Each of the eight valves in a microplate dispenser needs an outlet end that shuts against a plunger and lets watery doses of 100 nL to 25 µL leave as a jet, which makes 2,400 a year. Measured from the top of the 4 mm thick plate that carries the valve, it passes a 2.5 mm hole to a tip at z −8 and closes a stainless tube, 4 mm outside and 3.00 mm inside, that begins at z 1; the plunger's rubber, 1.5 mm wide in a 2.2 mm steel face, rests at z 2.9 under 0.1 N and lifts 0.23 mm. At the tip it holds a sapphire disc, 1 mm wide and 0.5 mm thick, whose 0.08 mm bore meters the flow at 55 kPa, and it must stay tight without glue in water, detergent and 70% ethanol.

A valve seat, a tube end and a jewel holder have to share one axis, so I turn them as one piece. Stainless 316 bears the liquids and welds to the tube; the part is passivated.

The seat is a cone that stands 0.4 mm proud and ends in a ring 0.9 mm wide round a 0.5 mm hole. Only rubber touches it, with 0.1 N / 0.44 mm² = 0.23 MPa, four times the liquid's pressure. Open, the gap passes π × 0.5 × 0.23 = 0.36 mm², but the hole only π / 4 × 0.5² = 0.20 mm². That is still some 39 times the jewel's bore, so the jewel alone meters.

A 3.03 mm plug presses into the tube and centres it for a laser weld against the 4 mm flange. The flange rests on the plate, and the 2.4 mm spigot below has 0.05 mm all round.

At the 1.7 mm tip the jewel lies against a shoulder. A lip 0.2 mm thick is rolled over its edge and holds it without glue.

The model, in CadQuery:

```python
"""Nozzle."""

import cadquery as cq

VALVE_D = 4
VALVE_BORE = 3
VALVE_PRESS = 0.03
SEAT_Z = 2.9
TIP_Z = -8
JEWEL_LIP = 0.2


def nozzle_body(tip):
    plug = (VALVE_BORE + VALVE_PRESS) / 2
    body = (
        cq.Workplane("XZ")
        .polyline([(0, tip), (0.85, tip), (0.85, -5.5), (1.2, -4.5), (1.2, 0), (VALVE_D / 2, 0), (VALVE_D / 2, 1), (plug, 1), (plug, 2.3),
                   (plug - 0.2, 2.5), (0.85, 2.5), (0.45, SEAT_Z), (0, SEAT_Z)])
        .close()
        .revolve(360, (0, 0, 0), (0, 1, 0))
    )
    jewel_seat = cq.Workplane("XY", origin=(0, 0, TIP_Z + JEWEL_LIP + 0.5)).circle(1 / 2).extrude(-1)
    bore = cq.Workplane("XY", origin=(0, 0, TIP_Z)).circle(0.85 / 2).extrude(9)
    inlet = cq.Workplane("XY", origin=(0, 0, SEAT_Z)).circle(0.5 / 2).extrude(-2)
    return body.cut(jewel_seat).cut(bore).cut(inlet)


def ring(bore, outside, height):
    return cq.Workplane("XY").circle(outside / 2).circle(bore / 2).extrude(height)


result = nozzle_body(TIP_Z).union(
    ring(0.8, 1.2, JEWEL_LIP).translate((0, 0, TIP_Z))  # rolled over the jewel
)
```
